A chain-driven wheel of a skid-steered field robot needs its shaft, two a year. From the sprocket's inner face, outward positive, the 15 mm bore sprocket fills 0 to 16 mm; bearings 15 x 32 x 9 mm sit at -13.5 to -4.5 and 18 to 27 mm with a loose ring before the outer one; a 15 mm lip seal runs at 29 to 36 mm; and the wheel hub, with a 12 mm bore 40 mm long, starts at 45 mm and is drawn on by an M5 end screw. The wheel's middle is at 77.5 mm; it brings 170 N upward, 100 N sideways at the ground 130 mm below the axis, and up to 15 N m of torque, in mud and rain.

Scrubbing in turns bends this shaft more than the robot's weight does, so I check the thin end first. Where the hub's keyway begins, 170 x 0.0295 + 100 x 0.13 = 18 N m act on a 12 mm section of 132 mm³. That is 136 MPa, or about 160 MPa with the torque, which calls for steel. C45 carries such occasional peaks without special treatment and turns well.

The bearing seats are 15.01 mm, for a light press. A 19 mm collar, 4.5 mm wide, parts the inner bearing from the sprocket and locates both. Beyond 28 mm the shaft drops to 14.98 mm, so the outer bearing slides freely over the seal's track.

The sprocket has a 5 mm keyway 12 mm long and the hub a 4 mm one 32 mm long. At 15 N m the hub key presses with 2,500 / (28 x 1.5) = 60 MPa. The shaft ends at 84 mm, 1 mm inside the hub's bore, so the end screw clamps the hub and not the shaft.

The model, in CadQuery:

```python
"""Chain shaft."""

import cadquery as cq

BAR = 20
HALF = BAR / 2
RAIL_X = 120
SHAFT_D, STUB_D, COLLAR_D, FIT = 15, 12, 19, 0.02
BEARING_W = 9
JOURNAL_D = SHAFT_D + 0.01
INNER_BLOCK_T = 10
BLOCK_LIP = 1.5
INNER_BLOCK_AT = RAIL_X - HALF - INNER_BLOCK_T
INNER_BEARING_AT, SPROCKET_AT, SPROCKET_L, SPACER_L = INNER_BLOCK_AT + BLOCK_LIP, 115, 16, 2
OUTER_BEARING_AT = SPROCKET_AT + SPROCKET_L + SPACER_L
HUB_AT = 160
HUB_BORE_L = 40
SHAFT_END = HUB_AT + HUB_BORE_L - 1
SHAFT_THREAD = 5
SHAFT_TAP = 16
KEYS = {"Sprocket key": (124, 5, 12, SHAFT_D, 3),
        "Hub key": (179, 4, 32, STUB_D, 2.5)}  # DIN 6885: middle, width, length, shaft, seat depth


def shaft_outline():
    """Radius and height from the inner end outward; the origin is the collar's face at the sprocket."""
    stub, seat_r, track, collar, lead = (STUB_D - FIT) / 2, JOURNAL_D / 2, (SHAFT_D - FIT) / 2, COLLAR_D / 2, 0.5
    relief = OUTER_BEARING_AT + BEARING_W + 1  # beyond it the bearing slides freely, and the seal runs
    steps = [(seat_r - lead, INNER_BEARING_AT), (seat_r, INNER_BEARING_AT + lead),
             (seat_r, INNER_BEARING_AT + BEARING_W), (collar, INNER_BEARING_AT + BEARING_W), (collar, SPROCKET_AT),
             (seat_r, SPROCKET_AT), (seat_r, relief), (track, relief), (track, HUB_AT - lead), (track - lead, HUB_AT),
             (stub, HUB_AT), (stub, SHAFT_END - lead), (stub - lead, SHAFT_END)]
    return [(r, z - SPROCKET_AT) for r, z in steps]


outline = shaft_outline()
shaft = (
    cq.Workplane("XZ")
    .polyline([(0, outline[0][1]), *outline, (0, outline[-1][1])])
    .close()
    .revolve(360, (0, 0, 0), (0, 1, 0))
    .faces(">Z")
    .workplane(origin=(0, 0, outline[-1][1]))
    .hole(SHAFT_THREAD, SHAFT_TAP)
)
for middle, width, length, d, depth in KEYS.values():
    seat = cq.Plane(origin=(d / 2 - depth, 0, middle - SPROCKET_AT), xDir=(0, 0, 1), normal=(1, 0, 0))
    shaft = shaft.cut(cq.Workplane(seat).slot2D(length, width).extrude(width))

result = shaft
```
